A servo motor's steel pinion, with 12 teeth of module 0.3, 20° and +0.3 shift, runs at 18,900 rpm and gives 7.5 mN m at stall. The wheel to be designed takes this drive at 9.0 mm centre distance and slows it 4:1. It is pressed onto a steel pinion's knurled spigot, 3.52 mm across, which enters from above until its shoulder meets the wheel's upper face. From that face, a fixed deck lies 1.8 mm below, a fixed bush round the axis 1.1 mm below, and another turning wheel 0.45 mm above. The motor pinion's teeth reach from 1.7 mm below the face to 0.9 mm above it. The mesh gets grease only once, at assembly. The yearly need is 12,000.

This is a fast mesh with little load: the pitch line runs at 3.6 m/s, but the teeth carry only 7.5 / 1.8 = 4.2 N. Wear and seizing matter more than strength, so the wheel is phosphor bronze, which runs well against steel with little grease.

- The 4:1 ratio gives 48 teeth, with -0.3 shift to suit the pinion. The tips measure 14.8 mm across.
- A face of 1 mm is enough: the tooth root sees about 4.2 / (1 x 0.3 x 0.35) = 40 MPa. It also leaves 0.1 mm over the fixed bush.
- The bore is 3.5 mm, 0.02 mm under the spigot, with a 0.15 mm chamfer on the upper side where the spigot enters.
- A plain flat disc needs only turning, reaming and hobbing.

The part in CadQuery (millimetres):

```python
"""First wheel. z = 0 is its lower face; the upper face, from which the brief measures, is at z = 1."""

from math import acos, cos, pi, radians, sin, tan
import cadquery as cq

stage_1 = (0.3, 12, 48, 0.3)
pressure_angle, backlash = 20, 0.01  # off each gear's teeth: 0.02 a mesh
face_1 = 1
spigot_1 = 3.5
edge = 0.15


def polar(r, angle):
    return r * cos(angle), r * sin(angle)


def tip_d(module, teeth, shift):
    return module * (teeth + 2 + 2 * shift)


def wheel_of(stage):
    return stage[0], stage[2], -stage[3]


def involute_gear(module, teeth, shift):
    """The outline of a spur gear, with a tooth on +x."""
    angle, pitch_r = radians(pressure_angle), module * teeth / 2
    base_r, tip_r, root_r = pitch_r * cos(angle), tip_d(module, teeth, shift) / 2, pitch_r - module * (1.25 - shift)
    thick = module * (pi / 2 + 2 * shift * tan(angle)) - backlash

    def half(r):
        roll = acos(min(base_r / r, 1))
        return thick / (2 * pitch_r) + tan(angle) - angle - tan(roll) + roll

    start_r, step = max(base_r, root_r + 0.25 * module), 2 * pi / teeth
    flank = [start_r + (tip_r - start_r) * f for f in (0, 0.12, 0.35, 0.65, 1)]
    outline = cq.Workplane("XY").moveTo(*polar(start_r, -half(start_r)))
    for k in range(teeth):
        mid = k * step
        outline = (
            outline
            .spline([polar(r, mid - half(r)) for r in flank[1:]], includeCurrent=True)
            .threePointArc(polar(tip_r, mid), polar(tip_r, mid + half(tip_r)))
            .spline([polar(r, mid + half(r)) for r in flank[-2::-1]], includeCurrent=True)
            .threePointArc(polar(root_r, mid + step / 2), polar(start_r, mid + step - half(start_r)))
        )
    return outline.close()


wheel = (
    involute_gear(*wheel_of(stage_1))
    .extrude(face_1)
    .faces(">Z")
    .workplane(origin=(0, 0, face_1))
    .cskHole(spigot_1, spigot_1 + 2 * edge, 90)
)

result = wheel
```
